Design one compound gear that serves in both wheel drives and the roller drive of a cleaning robot: three per robot, 180,000 a year.

It turns on a fixed 2 mm steel pin in a greased box 8.5 mm deep. All teeth are module 0.6, 20 degrees. Heights are from the box's floor.

| | Wheel drive | Roller drive |
|---|---|---|
| Driven by | 12 teeth, 14.4 mm away, height 0.2 to 4.7 | 11 teeth, steel, 14.1 mm away, 0.4 to 4.2 |
| Drives | 42 teeth, 16.2 mm away, 4.3 to 8.2 | 30 teeth, 12.6 mm away, 4.5 to 7.7 |
| Speed | 295 rpm | 2,750 rpm |

The driving pinions have a profile shift of +0.3 and the driven gears -0.3. The 42-tooth gear's shaft, up to 9.6 mm thick, runs down to the floor beside this gear. The step down must be 3:1 in the wheel drive's stage before this gear and 3.5:1 after it. The worst torque is 0.17 N m, when a wheel climbs a sill.

The ratios fix 36 teeth on the wheel and 12 on the pinion. The pinion decides the material: 0.17 N m at a 3.6 mm pitch radius is 47 N on a tooth. Over the 3.9 mm of shared face, with a form factor of 0.3, that gives 67 MPa. Glass-filled PA6 carries it; plain acetal would have little left.

I shift the pinion's teeth by +0.3, which thickens their roots, and the wheel's by -0.3, so the centre distances stay standard. The wheel's face is 3.2 mm and the pinion is 4.5 mm long. The gear is 8.1 mm long overall, which leaves 0.4 mm of end play. Its wheel passes at least 0.3 mm below the 42-tooth gear. The wheel's tips, at a radius of 11.16 mm, clear that gear's shaft by 0.24 mm, of which the slack in the bore can take 0.1 mm.

A 4.4 mm hub stands 0.4 mm proud, so only a small face rubs on the box. A recess leaves a 2 mm web under the rim, which evens out the wall for moulding. The bore is 2.2 mm. Spur teeth draw straight out of the mould.

The model, in build123d:

```python
"""Third gear. The end of its hub lies on z = 0, which is 0.2 mm above the box's floor when the end play is shared equally."""

import math
from build123d import *

SIDES = (1, -1)
WHEEL_MODULE, WHEEL_TEETH = 0.6, [(11, 26), (12, 31), (12, 36), (12, 42)]  # pinion and wheel of each stage
SHIFT = 0.3
BACKLASH = 0.05
GEAR_BORE = 2.2
GEAR_HUB = 0.4
GEAR_FACE = 3.2
GEAR_H = 8.1
UP = (Align.CENTER, Align.CENTER, Align.MIN)


def polar(radius, angle, centre=(0, 0)):
    return centre[0] + radius * math.cos(math.radians(angle)), centre[1] + radius * math.sin(math.radians(angle))


def rod(x, y, d, z0, z1):
    return Solid.make_cylinder(d / 2, abs(z1 - z0), Plane((x, y, min(z0, z1))))


def cut(*solids):
    add(list(solids), mode=Mode.SUBTRACT)


def toothed(teeth, module, shift):
    pitch, angle = module * teeth / 2, math.radians(20)
    base, tip, root = pitch * math.cos(angle), pitch + module * (0.9 + shift), pitch - module * (1.2 - shift)
    involute = lambda a: math.tan(a) - a
    thick = module * (math.pi / 2 + 2 * shift * math.tan(angle)) - BACKLASH
    half = lambda r: math.degrees(thick / 2 / pitch + involute(angle) - involute(math.acos(min(base / r, 1))))
    foot, edges = max(base, root), []
    for k in range(teeth):
        at = lambda r, way, k=k: Vector(polar(r, 360 * k / teeth + way * half(r)))
        for way in SIDES:
            edges.append(Edge.make_three_point_arc(at(foot, way), at((foot + tip) / 2, way), at(tip, way)))
            if foot > root:
                edges.append(Edge.make_line(at(root, way), at(foot, way)))
        edges += [Edge.make_line(at(tip, -1), at(tip, 1)), Edge.make_line(at(root, 1), at(root, -1, k + 1))]
    face = Face(Wire(edges))
    return face if face.normal_at().Z > 0 else -face


def teeth_between(teeth, module, shift, z0, z1):
    extrude(toothed(teeth, module, shift).moved(Location((0, 0, z0))), z1 - z0, dir=(0, 0, 1))


module = WHEEL_MODULE
wheel = WHEEL_TEETH[2][1]
pinion = WHEEL_TEETH[3][0]

with BuildPart() as gear:
    Cylinder(2.2, GEAR_HUB, align=UP)
    teeth_between(wheel, module, -SHIFT, GEAR_HUB, GEAR_HUB + GEAR_FACE)
    cut(rod(0, 0, module * wheel - 5.5, 0, GEAR_HUB + 1.2) - rod(0, 0, 5.5, 0, GEAR_HUB + 1.2))
    teeth_between(pinion, module, SHIFT, GEAR_HUB + GEAR_FACE, GEAR_H)
    Cylinder(GEAR_BORE / 2, GEAR_H, align=UP, mode=Mode.SUBTRACT)

result = gear.part
```
